In a two-finger gripper one crank is driven by a servo, and this part must mirror its motion and move the second finger. It turns on a fixed 4.95 mm bush that leaves it 2.96 mm of height, meshes with the driven crank's gear (module 1.5, 18 teeth on the full circle, 27 mm between centres), and carries the finger on an M3 screw 30 mm from its own centre. It swings from 1° to 94° away from straight ahead, on the side away from the driven crank. A parallel guide link, 7.5 mm wide at its ends, turns at the same height about a point 9 mm inward and 20 mm ahead of the bush. The servo stalls at 1.5 N m, all of which may pass through the teeth; 2,000 are needed a year.

The mesh decides the material. At stall the teeth carry 1.5 / 0.0135 = 111 N, which in 2.66 mm of thickness bends a tooth with about 90 MPa. I use 6061-T6, which yields near 275 MPa. The sheet leaves 0.3 mm of end play on the bush.

The blank is laser-cut, then the teeth are milled for a clean flank, and the part is anodised black. Only seven teeth are cut. The swing is 93°, and their sector covers it with about one tooth to spare at each end.

The bore is reamed to 5.0 mm, for 0.05 mm of play on the bush, and the finger's hole is drilled to 3.1 mm.

The arm narrows from 11.5 mm at the hub to 9.5 mm at its end. Fully closed, it passes the guide link's end with 0.5 mm to spare. Two more 3.1 mm holes beside the bore have no task here.

CAD program (build123d, mm):

```python
"""Idler crank."""

import math
from build123d import *

LINK_T = 2.66  # gripper plates
HORN_CIRCLE = 14
MODULE, TEETH, BACKLASH = 1.5, 18, 0.15
CRANK_L = 30
CRANK_DISC_R, CRANK_ROOT_W, CRANK_END_R, CRANK_TEETH, ROOT_R = 13, 11.5, 4.75, 7, 0.85
IDLER_FIRST_GAP = 70
PIVOT_D = 3.1
BUSH_SEAT = 5


def polar(r, degrees):
    return (r * math.cos(math.radians(degrees)), r * math.sin(math.radians(degrees)))


def ring(circle, start=0):
    """Four places on a hole circle."""
    return [polar(circle / 2, start + 90 * k) for k in range(4)]


def near(shape, *points):
    """The vertices of a sketch that lie nearest to the points."""
    return [shape.vertices().sort_by_distance((*p, 0))[0] for p in points]


def holes(places, d):
    """Circles in the sketch that is being drawn."""
    with Locations(*places):
        Circle(d / 2)


def flank_point(r):
    """A point at radius r on the 20 degree involute, left of a tooth gap that lies along x."""
    pitch, pressure = MODULE * TEETH / 2, math.radians(20)
    involute = lambda a: math.tan(a) - a
    half = (math.pi * MODULE + BACKLASH) / 4 / pitch - involute(pressure) + involute(math.acos(min(1, pitch * math.cos(pressure) / r)))
    return (r * math.cos(half), r * math.sin(half))


TIP_R, BASE_R = MODULE * (TEETH / 2 + 1), MODULE * TEETH / 2 * math.cos(math.radians(20))
GAP_FLANK = [flank_point(r) for r in (BASE_R, MODULE * TEETH / 2 + 0.2, TIP_R + 0.2)]
GAP_ROOT = (MODULE * (TEETH / 2 - 1.25) + ROOT_R, ROOT_R)  # where the round root meets the flank
TOOTH_ANGLE = 360 / TEETH


def gap_angles(first):
    return [first + TOOTH_ANGLE * k for k in range(CRANK_TEETH + 1)]


def crank_blank(first):
    """The crank's outline before its teeth are cut; the arm lies along x."""
    with BuildSketch() as blank:
        Circle(TIP_R)
        start, end = gap_angles(first)[0], gap_angles(first)[-1]
        Polygon((0, 0), *[polar(2 * TIP_R, a) for a in (start, (start + end) / 2, end)], align=None, mode=Mode.INTERSECT)
        Circle(CRANK_DISC_R)
        Polygon((0, -CRANK_ROOT_W / 2), (CRANK_L, -CRANK_END_R), (CRANK_L, CRANK_END_R), (0, CRANK_ROOT_W / 2), align=None)
        holes([(CRANK_L, 0)], 2 * CRANK_END_R)
        fillet(near(blank, (CRANK_DISC_R, CRANK_ROOT_W / 2), (CRANK_DISC_R, -CRANK_ROOT_W / 2)), 2)
    return blank.sketch


def tooth_gap():
    flip = lambda p: (p[0], -p[1])
    with BuildSketch() as gap:
        with BuildLine():
            ThreePointArc(*GAP_FLANK)
            Line(GAP_ROOT, GAP_FLANK[0])
            mirror(about=Plane.XZ)
            ThreePointArc(GAP_ROOT, (GAP_ROOT[0] - ROOT_R, 0), flip(GAP_ROOT))
            Polyline(GAP_FLANK[2], (TIP_R + 2, 0), flip(GAP_FLANK[2]))
        make_face()
    return gap.sketch


first = IDLER_FIRST_GAP
centre_d = BUSH_SEAT

with BuildPart() as part:
    extrude(crank_blank(first), amount=LINK_T, dir=(0, 0, 1))
    with BuildSketch():
        with Locations(*[Rot(0, 0, a) for a in gap_angles(first)]):
            add(tooth_gap())
        holes([(0, 0)], centre_d)
        holes([*ring(HORN_CIRCLE)[::2], (CRANK_L, 0)], PIVOT_D)
    extrude(amount=LINK_T, mode=Mode.SUBTRACT)

result = part.part
```
